A linear actuator pushes a carriage along two rails, and reacts against an anchor that the operator can slide and clamp. Your part is the anchor's grip on one rail; there are two on each machine and 300 a year.

The rail is 32 mm square, polished, with 2 mm corners. An M6 stud from a hand knob comes down through the middle of your part into a nut inside the rail, and draws the rail's top wall up against it. A 12 mm boss for the knob is welded on top, and a 35 mm square cross tube to one side.

The actuator peaks at 900 N, shared by both grips, along a line 55 mm above the rail's centre. At the end of the anchor's travel, the next part on the rail comes to 25 mm from the stud's centre. The anchor is painted outside and works in the rain.

A short length of square tube slides on the rail and gives the knob a flat wall to pull against. I use 35 × 35 × 1.2 mm in S235. Its inside is 32.6 mm, so there is 0.6 mm of play on the rail before the bore is primed, and its side matches the 35 mm cross tube for an easy weld.

The tilting load asks for length. Each sleeve takes 450 N × 55 mm = 25 N m, which on a 50 mm length is about 500 N at each end. The neighbour leaves 25 mm beyond the stud, so 50 mm uses all the room there is.

One 6.6 mm hole goes through the top wall at mid-length for the stud. If the clamp slips, 450 N bears on 6 × 1.2 mm of wall, or 62 N/mm². It is sawn and drilled, then welded and coated on the outside only, so that paint doesn't take up the sliding play. Left as bare steel, the bore would rust in the rain and seize on the rail, so I have a thin zinc-rich primer brushed on inside after the outer coat: at 0.04 mm a wall it still leaves 0.5 mm of play, and unlike grease it doesn't make the clamp slip.

CAD program (build123d, mm):

```python
"""Anchor sleeve."""

from build123d import *

TUBE_R = 2  # corner of the square tubes
CLEAR = {3: 3.4, 4: 4.5, 5: 5.5, 6: 6.6, 8: 9, 10: 10.5, 12: 12.2}  # clearance holes
SLEEVE = 35
SLEEVE_WALL = 1.2  # bare; the bore then gets 0.04 of zinc-rich primer
ANCHOR_L = 50
UP = (Align.CENTER, Align.CENTER, Align.MIN)
CUT = Mode.SUBTRACT


def tube(w, h, wall, r=TUBE_R, plane=Plane.XY):
    with BuildSketch(plane) as sketch:
        RectangleRounded(w, h, r)
        RectangleRounded(w - 2 * wall, h - 2 * wall, r - wall, mode=CUT)
    return sketch.sketch


length = ANCHOR_L
knob_y = 0

with BuildPart() as part:
    extrude(tube(SLEEVE, SLEEVE, SLEEVE_WALL, plane=Plane.XZ), length / 2, both=True)
    with Locations((0, knob_y, 0)):
        Cylinder(CLEAR[6] / 2, SLEEVE, align=UP, mode=CUT)

result = part.part
```
